- Holds the lower edge of a contactor on a 35 mm rail. It must snap on by itself and release with a screwdriver from below.
- Datum: y 0 is the face the rail lies on, positive to the back; z 0 is the middle of the rail recess.
- Rail lip: 1 mm thick, lower edge at z -17.35.
- Guide in the base: 14.8 mm wide, from z -27.8 up into the open rail recess, y 0 to 4, open to the back. Side grooves span x ±6.7 to ±9.1 and y -0.1 to 2.1, open towards the rail.
- Below the guide is a 7.2 mm wide passage that reaches forward to y -3, under a downward-facing edge at z -27.4. Its free end is z -29. A 4.2 mm wide notch for the screwdriver, open to the front, runs from z -23.5 down to that end, y -3 to 0.
- Two springs push up from z -27.8 at x ±5.2, y 2: bore 2.2 mm, free length 9.6, 1.59 N/mm each.
- Hold with 5 to 10 N; release below 20 N.
- 300,000 a year.

Snapping on calls for a ramp, and holding calls for a square catch behind the lip. The nose has both. Its catch face lies at y 1.15, leaving 0.15 mm over the 1 mm lip, and it reaches 1.2 mm behind it. A shoulder presses on the lip's edge with 2 x 1.59 x 2.15 = 6.8 N.

I mould the latch in glass-filled PA6. Wings 1.75 mm thick run in the base's grooves. The thin pull tongue, 6.8 x 0.9 mm, has a 4.2 mm wide eye for the screwdriver. A tooth on it springs in below the guide's edge and keeps the latch from leaving upwards.

Two 2 mm pins guide the springs and end the travel at 2.3 mm, when the nose is 0.75 mm clear of the lip. The pull is then 2 x 1.59 x 4.1 = 13 N, within the limit.

The model, in build123d:

```python
"""Rail latch. Here y counts from the contactor's front face: the brief's y 0 is RAIL_Y, 53. z is as in the brief."""

from build123d import *

HEIGHT = 58
DEPTH = 57
WALL, DRAFT, PLAY = 1.2, 0.5, 0.2
RAIL_Y = 53
RAIL_Z = 35.3 / 2
RAIL_SLOT = 1.15
LATCH_Y, LATCH_W, LATCH_BAR, LATCH_TRAVEL = (RAIL_Y + 0.15, DEPTH - PLAY), 14.4, -20, 2.3
LATCH_SHOULDER, LATCH_NOSE = -17, -15.8
WING_X, WING_Y, WING_END = (7, 8.8), 54.9, -26
PULL_W, PULL_T, PULL_END, TOOTH_Y, TOOTH_Z, EYE_W = 6.8, 0.9, -28.8, RAIL_Y - 0.7, -27.4, 4.2
LATCH_SPRINGS, LATCH_SPRING_Y, LATCH_SEAT, LATCH_PIN = (-5.2, 5.2), 55, WALL - HEIGHT / 2, 2
LATCH_SPRING = (0.4, 3, 8, 9.6, LATCH_BAR - LATCH_SEAT)
CUT = Mode.SUBTRACT


def about(size, middle=0):
    return middle - size / 2, middle + size / 2


def sides(axis, mirror):
    return (1, -1) if axis in mirror else (1,)


def block(x, z, y, at=(0,), mirror="", mode=Mode.ADD, draft=DRAFT, radius=0):
    """A drafted block or pocket over x and z, from its root y[0] to its tip y[1]; repeated at each x of `at` and mirrored in x or z."""
    way = 1 if y[1] > y[0] else -1
    with BuildSketch(Plane((0, y[0], 0), x_dir=(1, 0, 0), z_dir=(0, way, 0))) as root:
        with Locations([(a + i * sum(x) / 2, -way * k * sum(z) / 2) for a in at for i in sides("x", mirror) for k in sides("z", mirror)]):
            Rectangle(x[1] - x[0], z[1] - z[0])
        if radius:
            fillet(root.vertices(), radius)
    extrude(root.sketch, abs(y[1] - y[0]), taper=draft, mode=mode)


def side_profile(points, x, at=(0,), mirror="", mode=Mode.ADD):
    """An outline of corners (y, z) or (y, z, radius), extruded over x; repeated and mirrored like a block."""
    starts = [a + min(i * x[0], i * x[1]) for a in at for i in sides("x", mirror)]
    for k in sides("z", mirror):
        with BuildSketch(*[Plane.YZ.offset(start) for start in starts]) as outline:
            Polygon(*[(p[0], k * p[1]) for p in points], align=None)
            for y, z, radius in (p for p in points if len(p) == 3):
                fillet(outline.vertices().sort_by_distance((y, k * z))[0], radius)
        extrude(outline.sketch, x[1] - x[0], dir=(1, 0, 0), mode=mode)


front, back = LATCH_Y
with BuildPart() as latch:
    # Ramped nose that springs behind the rail's lip, a shoulder that presses on the lip's edge, and wings that run in the base
    catch = RAIL_Y + RAIL_SLOT
    side_profile([(front, LATCH_BAR), (front, LATCH_SHOULDER), (catch, LATCH_SHOULDER), (catch, LATCH_NOSE), (catch + 0.5, LATCH_NOSE),
                  (back, -RAIL_Z), (back, LATCH_BAR)], about(LATCH_W))
    block(about(LATCH_W), (LATCH_BAR, 0), LATCH_Y, mode=Mode.INTERSECT)
    block(WING_X, (WING_END, -RAIL_Z), (front, WING_Y), mirror="x")
    # Pull tongue with an eye for a screwdriver; its tooth springs in under the guide's edge
    block(about(PULL_W), (PULL_END, LATCH_BAR + 1), (front, front + PULL_T))
    block(about(EYE_W), about(1.6, TOOTH_Z + 1.4), (front, front + PULL_T), mode=CUT)
    side_profile([(front, TOOTH_Z), (TOOTH_Y, TOOTH_Z), (TOOTH_Y, TOOTH_Z - 0.3), (front, PULL_END)], about(PULL_W))
    # Pins that guide the springs and end the travel
    with Locations([(x, LATCH_SPRING_Y, LATCH_BAR + 1) for x in LATCH_SPRINGS]):
        Cylinder(LATCH_PIN / 2, LATCH_SPRING[-1] - LATCH_TRAVEL + 1, align=(Align.CENTER, Align.CENTER, Align.MAX))

result = latch.part
```
